The front of a drone's plastic canopy must snap on and pull off by hand, without tools, at two points above a circuit board. At each point the canopy's 1.5 mm panel, its outer face 13.4 mm above the board's top, holds a soft rubber grommet with a 3 mm bore and lips 1.5 mm thick on both sides of the panel. Design the support that stands on the board and engages that grommet; an M2.5 screw comes up through the board and reaches 4.4 mm above it, the canopy's weight and rotor vibration are the only loads, and 6,000 are needed each year.

The grommet does the springing, so the post can be one rigid turned piece. I use 6061-T6 bar of 6.35 mm and leave the lower part at bar size, which saves a cut and gives a broad foot on the board.

The grommet is 4.5 mm thick over its lips, and its lower lip starts 13.4 − 1.5 − 1.5 = 10.4 mm above the board. The shoulder is at that height, and a 3 mm neck runs 4.5 mm above it, so the grommet sits without play. Above the neck, a 3.8 mm bulb has to be forced through the 3 mm bore, which holds the canopy against vibration but yields to a pull. The tip tapers to 1.5 mm to find the hole.

The foot is tapped M2.5 to 5.5 mm, deeper than the screw reaches.

The part in build123d (millimetres):

```python
"""Front post."""

from build123d import *

BOARD_T = 1.6
M25 = 2.5
GAP = 22  # FRONT_SEAT is measured from a level GAP / 2 below the board's underside
CANOPY_WALL = 1.5
FRONT_SEAT = 26
POST_D, POST_NECK, POST_BULB, POST_TIP, POST_TAP = 6.35, 3, 3.8, 4.5, 5.5
POST_GROMMET = (3, 5, 8, CANOPY_WALL, 1.5)  # bore, hole, flange, panel, flange thickness
ON_FLOOR = (Align.CENTER, Align.CENTER, Align.MIN)


def outline(points, radius=0):
    """A face through the points, with rounded corners."""
    turning = sum(a[0] * b[1] - b[0] * a[1] for a, b in zip(points, points[1:] + points[:1]))
    with BuildSketch(mode=Mode.PRIVATE) as face:
        Polygon(*(points if turning > 0 else points[::-1]), align=None)
        if radius:
            fillet(face.vertices(), radius)
    return face.sketch


def post_profile(seat):
    """Radius and height, from the foot to the tip; the grommet snaps over the bulb into the neck."""
    shoulder = seat - GAP / 2 - BOARD_T - CANOPY_WALL - POST_GROMMET[4]
    neck = shoulder + CANOPY_WALL + 2 * POST_GROMMET[4]
    return [(POST_D / 2, 0), (POST_D / 2, shoulder), (POST_NECK / 2, shoulder), (POST_NECK / 2, neck), (POST_BULB / 2, neck + 1),
            (POST_BULB / 2, neck + 1.8), (POST_NECK / 4, neck + POST_TIP)]


seat = FRONT_SEAT

profile = post_profile(seat)
with BuildPart() as post:
    with BuildSketch(Plane.XZ):
        add(outline([(0, 0), *profile, (0, profile[-1][1])]))
    revolve()
    Cylinder(M25 / 2, POST_TAP, align=ON_FLOOR, mode=Mode.SUBTRACT)

result = post.part
```
